A cart's main switch must stand at its right side, where a hand can reach it. The flat frame ends 23 mm from the centreline and offers one M3 thread 17.7 mm out. Two motor clamps stand on the frame as far as its edge, one 12.5 mm behind the thread's axis and one 12.3 mm ahead of it. The toggle switch has an M6 bush, 9 mm long, for a 6.2 mm panel hole. A nut and a keyed washer, 2.5 mm together and 11.5 mm across, lie behind the panel and a second 2 mm nut in front. The washer's 1.6 mm tab enters the panel 6.35 mm to the rear of the bush. Behind the washer and nut, the case and tags take 13.9 mm, and the leads need 8 mm more before the frame's edge. The case is 13.2 mm high. The lever's tip stands 16.4 mm beyond the panel's inner face, must stay within 70 mm of the centreline, and takes a 10 N push up or down. Ten a year.

An L of 2 mm aluminium does this with one bend. The panel's inner face is 47.5 mm out: 16.4 mm for the switch and its hardware, then 8.1 mm for the leads. The lever's tip then comes to 63.9 mm, inside the limit.

The switch's axis is 10.5 mm above the frame. The case clears the foot by 1.9 mm, and the washer lies on flat metal 0.75 mm above the bend's inside radius. Holes so near a bend would be pulled out of shape, so the 6.2 mm hole and the 2.4 mm one for the tab are drilled after bending.

The bracket is 24 mm wide, which leaves 0.5 mm to the rear clamp and 0.3 mm to the front one. A 10 N push at the lever bends the foot at its 3.4 mm screw hole: 10 × 46 / 13.7 = 34 MPa, far below yield. The upper corners are rounded to 6 mm, since hands go there.

The part in build123d (millimetres):

```python
"""Switch bracket. The origin lies under the bracket, on the frame's centreline."""

from build123d import *

CORNER_R = 2
RAIL_Y = 17.7  # the frame's M3 thread, from the centreline
SHEET_HOLE_D = 3.4
BRACKET_T, BRACKET_W, BRACKET_H, BRACKET_R = 2, 24, 19.5, 6
BRACKET_Y = (-13.5, -47.5)  # inner end, inner face of the upright
SWITCH_RISE = 10.5  # above the frame
SWITCH_HOLE_D = 6.2
SWITCH_TAB_AT = 6.35
SWITCH_TAB_HOLE_D = 2.4


def near(vertices, *points):
    """The vertex next to each point."""
    return [vertices.sort_by_distance(point)[0] for point in points]


inner, face = BRACKET_Y
back = face - BRACKET_T
with BuildPart() as bracket:
    with BuildSketch(Plane.YZ) as side:
        Polygon((back, 0), (inner, 0), (inner, BRACKET_T), (face, BRACKET_T), (face, BRACKET_H), (back, BRACKET_H), align=None)
        fillet(near(side.vertices(), (face, BRACKET_T)), BRACKET_T)
        fillet(near(side.vertices(), (back, 0)), 2 * BRACKET_T)
    extrude(amount=BRACKET_W / 2, both=True)
    fillet(bracket.edges().filter_by(Axis.Y).group_by(Axis.Z)[-1], BRACKET_R)
    fillet(bracket.edges().filter_by(Axis.Z).group_by(Axis.Y)[-1], CORNER_R)
    with Locations((0, -RAIL_Y)):
        Hole(SHEET_HOLE_D / 2)
    with Locations(Location((0, face, SWITCH_RISE), (90, 0, 0))):
        Hole(SWITCH_HOLE_D / 2)  # panel hole of a toggle switch M6
        with Locations((-SWITCH_TAB_AT, 0)):
            Hole(SWITCH_TAB_HOLE_D / 2)

result = bracket.part
```
